A small motor lies in the open neck of a gearbox and must not slide out when someone tugs its leads; allow 10 N. Design what keeps it there. It must go on by hand and come off again for a motor change.

Measure from the motor's front face, backwards. The motor is 20 mm round with two flats 15 mm apart and ends at 25 mm. A 10 mm round boss projects 2.2 mm from its rear. Two solder tags stand out past one flat at 22.4 mm, with 10.1 mm between them.

The neck covers the first 11 mm, with flats 17 mm apart on the same sides. Each flat has a ramped catch, 4 mm wide and 0.85 high, its steep face at 2.3 mm and its ramp ending at 5.7 mm. A metal flange lies 1 mm above one of these flats, so nothing may stand higher there. The gearbox is bolted to this flange after the motor has been secured. Annual quantity: 16,000.

Catches on both sides and a boss at the back suggest a U that hooks on like a clasp. I mould it in polypropylene, which bends often without cracking.

The strap is 0.85 mm thick, so it fits under the flange. Each leg ends in an eye whose 1.9 mm bar rides up the ramp and drops behind the steep face. A leg bends about 0.7 mm over 22 mm to do this, a strain of only 0.2 %. On top of the catch the strap reaches 0.85 + 0.85 = 1.7 mm above the flat, and the flange leaves only 1 mm. So it goes on before the gearbox is bolted to the flange, and for a motor change the gearbox must be unbolted first.

With 5 N on each leg, the bar spans 5.4 mm and sees about 13 MPa, less than half of what the material stands.

The legs are 6.5 mm wide, which leaves 1.8 mm to each solder tag. They widen to 10 mm at the eyes, well forward of the tags. At the back a ring fits round the motor's boss with 0.1 mm to spare, so the strap cannot slip sideways.

The model, in CadQuery:

```python
"""Motor strap.

z = 0 is the motor's front face and z runs forward, so the brief's distances are negative here.
CASE_END, NECK_END and HOOK_X count backwards from the gearbox's output shaft; the motor's front face is at CASE_END.
"""

import cadquery as cq

CASE_END, NECK_END, NECK_FLAT = 26, 37, 8.5
HOOK_X = 30
HOOK_L = 3.4
HOOK_W = 4
MOTOR_D = 20
MOTOR_AF = 15
MOTOR_L = 25
TAIL_D = 10
STRAP_T, STRAP_W, STRAP_EYE_W, STRAP_EYE_L, STRAP_BAR, STRAP_RING_D = 0.85, 6.5, 10, 9.5, 1.9, 14
BEND_R = 1.2


def two_flats(plane, d, across, length):
    flats = plane.rect(2 * d, across).extrude(length, combine=False)
    return plane.circle(d / 2).extrude(length, combine=False).intersect(flats)


def strap_inside():
    """The strap's inner face from the motor's tail to one end, as (y, z)."""
    return [(MOTOR_AF / 2 + 0.1, -MOTOR_L), (NECK_FLAT + 0.02, CASE_END - NECK_END - 1), (NECK_FLAT + 0.13, CASE_END - HOOK_X + HOOK_L / 2 + STRAP_BAR)]


path = strap_inside()
end = path[-1][1]

# The legs run on past their ends; the outline below trims them.
(y0, z0), (y1, z1) = path[-2:]
legs = path[:-1] + [(2 * y1 - y0, 2 * z1 - z0)]
points = [(-y, z) for y, z in legs[::-1]] + legs

inside = (
    cq.Workplane("YZ")
    .polyline(points)
    .close()
    .extrude(STRAP_EYE_W, both=True)
    .edges("|X")
    .fillet(BEND_R)
)
band = (
    cq.Workplane("YZ")
    .polyline(points)
    .close()
    .offset2D(STRAP_T, "intersection")
    .extrude(STRAP_EYE_W / 2, both=True)
    .edges("|X")
    .fillet(BEND_R + STRAP_T)
    .cut(inside)
)

# The strap's outline, seen from the side: a strip with an eye for the hook at its end.
front = cq.Workplane("XZ", origin=(0, 0, end))
strip = front.center(0, -MOTOR_L).rect(STRAP_W, 2 * MOTOR_L).extrude(MOTOR_D, both=True)
eye = (
    front.center(0, -STRAP_EYE_L / 2)
    .rect(STRAP_EYE_W, STRAP_EYE_L)
    .extrude(MOTOR_D, both=True)
    .edges("|Y")
    .fillet(1)
)
window = (
    front.center(0, -STRAP_BAR - (HOOK_L + 1.6) / 2)
    .rect(HOOK_W + 1.4, HOOK_L + 1.6)
    .extrude(MOTOR_D, both=True)
)
outline = strip.union(eye).cut(window)

tail = cq.Workplane("XY", origin=(0, 0, -MOTOR_L))
ring = two_flats(tail, STRAP_RING_D, STRAP_RING_D - 1.4, -STRAP_T)
tail_hole = tail.circle(TAIL_D / 2 + 0.1).extrude(2 * STRAP_T, both=True)

result = band.intersect(outline).union(ring).cut(tail_hole)
```
